A micropipette's shaft carries the disposable tip and houses the piston's seal and springs. Heights are from the underside of the handle's floor; minus is down.

- Tip cone: ends at -82.6 mm, 3.1 mm across, widening 0.07 mm per mm for 8 mm. Airtight.
- The floor is 1.6 mm thick with a 13.2 mm hole. Above it, the frame has an M13 x 1 thread up to 7 mm. Users remove the shaft bare-handed.
- A washer 11.1 mm across must stop at 6.2 mm.
- Inside: a 9.2 mm spring seated at -1.3 mm; a 5.7 mm retainer flange at -10 mm; a 3.9 mm rubber seal seated at -40 mm; a 1.01 mm piston reaching -58.2 mm. Keep trapped air small.
- Surrounding bore, in an ejector collar and its tube, which users pull off downward before they unscrew the shaft: 16 mm to -5.9, 10.4 to -21.3, 6.3 at -23.9, 4 at -73.7.
- 30 N along the axis, either way; 121 °C steam.
- 20,000 yearly.

Fitting a tip pushes the shaft up with as much as 30 N. A 15.6 mm flange takes this against the handle's floor: 30 N on 54 mm² is 0.6 MPa. The M13 thread above draws the frame down on the same floor. Ten fins under the flange let fingers unscrew it.

The shaft is injection moulded in PVDF, which stands steam and ethanol. The cavity round the nozzle is one piece, because a seam along the cone would be a leak. Only the thread is formed by split jaws. At the nozzle's end, 30 N on 5.5 mm² gives 5.5 MPa.

The bore steps down with its contents: 9.5 mm at the large spring's seat, about 6 mm round the retainer's flange and 3.6 mm at the seal, which squeezes the rubber. The wall there is 0.8 mm, since the surrounding bore limits the outside.

Below the seal the passage narrows from 2 to 1.2 mm. That keeps the air small, and still leaves 0.3 mm round the piston at its lowest.

The model, in CadQuery:

```python
"""Shaft. Screwed into the frame, its flange clamps the handle's floor, which takes the push of fitting a tip.

Sizes that end in _Z, and the heights in the two outlines, are from the underside of the handle's floor.
The solid stands upright with its origin at the nozzle's end, 82.6 mm below that.
"""

import cadquery as cq

SOCKET_R = 7.8
SHAFT_THREAD = 13
SHAFT_TOP_Z = 6.2
SHAFT_FLANGE, GRIP_H, GRIP_FINS = 1.2, 5.6, 10
SEAL_Z = -40
SEAL_H = 2.6
SEAL_R = 1.8
BLOW_SEAT_Z = -1.3
NOZZLE_Z, NOZZLE_D, NOZZLE_L, TAPER = -82.6, 3.1, 8, 0.07
SHAFT_BORE = [(4.85, SHAFT_TOP_Z), (4.75, BLOW_SEAT_Z), (3.45, BLOW_SEAT_Z), (3.05, BLOW_SEAT_Z - 1.2), (2.93, -14), (2.05, -20), (SEAL_R, SEAL_Z + SEAL_H + 1), (SEAL_R, SEAL_Z), (1, SEAL_Z), (0.6, NOZZLE_Z)]


def section(*points):
    """A face to revolve about z, from (radius, height) points."""
    return cq.Workplane("XZ").polyline(points).close()


end, thread = NOZZLE_D / 2, SHAFT_THREAD / 2
outside = [(end - 0.1, NOZZLE_Z), (end, NOZZLE_Z + 0.1), (end + TAPER * NOZZLE_L / 2, NOZZLE_Z + NOZZLE_L), (2.95, -24), (4.4, -19), (4.55, -GRIP_H + 1), (6, BLOW_SEAT_Z - 1.2), (6.2, -SHAFT_FLANGE),
           (SOCKET_R, -SHAFT_FLANGE), (SOCKET_R, 0), (thread, 0), (thread, SHAFT_TOP_Z - 0.5), (thread - 0.5, SHAFT_TOP_Z)]

# finger grip
grip = (
    cq.Workplane("XY", origin=(0, 0, -SHAFT_FLANGE - NOZZLE_Z))
    .polarArray(SOCKET_R - 2.05, 180 / GRIP_FINS, 360, GRIP_FINS)
    .slot2D(4, 1.4)
    .extrude(-(GRIP_H - SHAFT_FLANGE), taper=0.7)
)
foot = -GRIP_H - NOZZLE_Z  # the fins' ends lead the ejector collar back on
lead = section((SOCKET_R - 1, foot), (SOCKET_R + 0.2, foot), (SOCKET_R + 0.2, foot + 1.2)).revolve(360, (0, 0), (0, 1))
core = cq.Workplane("XY").circle(4.4).extrude(-NOZZLE_Z)
body = section(*[(r, z - NOZZLE_Z) for r, z in outside + SHAFT_BORE]).revolve(360, (0, 0), (0, 1))
shaft = grip.cut(lead).cut(core).union(body)

result = shaft
```
